- Job: stop water from creeping into a screened cable where its jacket ends, inside a box that is not watertight. It also backs up the cable clamp.
- Datum: the cut end of the jacket, on the cable's axis; x toward the bare cores.
- Cable: silicone jacket, 7 mm across. The screen's braid comes out at the jacket's end and is folded back over it, 7.4 mm across, as far as under the clamp. Three PTFE cores of 2.1 mm go on from it, in a bundle 4.6 mm across; they are etched where the seal takes them.
- Clamp: it grips the jacket and the folded braid, and its flat face toward the cores can stand up to 5 mm behind the jacket's end. If the cable slips under a pull of 100 N, this part should meet that face.
- The cores must be free to bend from x = 4 on.
- Room: 13 mm from the box's floor to its lid.
- The case next to it runs at about 155 °C.
- One to a cable, 20,000 a year.

A loose sleeve would leave the gaps between the cores open, so the seal is moulded onto the cable itself. Silicone suits the heat and the jacket. It does not stick to plain PTFE, so the cores must be etched before the moulding. It is pressed and cured round the stripped end, in a mould that parts along the cable, and the pressure drives it through the folded braid and in between the cores. The braid must fill right through, or it draws water in under the ring.

It is 6 mm long. Of that, 3.5 mm lies over the jacket and 2.5 mm round the 4.6 mm core bundle. They close two separate ways in: the lap the one along the jacket, the plug the one along the cores. Neither backs up the other, so both must be tight. The cores are free well before x = 4.

The outside is 10 mm, which leaves 1.5 mm over the jacket: 0.2 mm of braid filled with rubber, and 1.3 mm of plain rubber. That ring is also the stop: its end face sits 3.5 mm behind the jacket's end, and the clamp's face is placed there, so a cable that starts to slip pulls the ring against the clamp. At 10 mm it fits the 13 mm of height.

CAD program (build123d, mm):

```python
"""Jacket seal."""

from build123d import *

CABLE_D = 7
BUNDLE_D = 4.6
JACKET_SEAL_D, JACKET_SEAL_L, JACKET_SEAL_LAP = 10, 6, 3.5

with BuildPart() as seal:
    with BuildSketch(Plane.YZ.offset(-JACKET_SEAL_LAP)):
        Circle(JACKET_SEAL_D / 2)
        Circle(BUNDLE_D / 2, mode=Mode.SUBTRACT)
    extrude(amount=JACKET_SEAL_L)
    with BuildSketch(Plane.YZ):
        Circle(CABLE_D / 2)
    extrude(amount=-JACKET_SEAL_LAP, mode=Mode.SUBTRACT)

result = seal.part
```
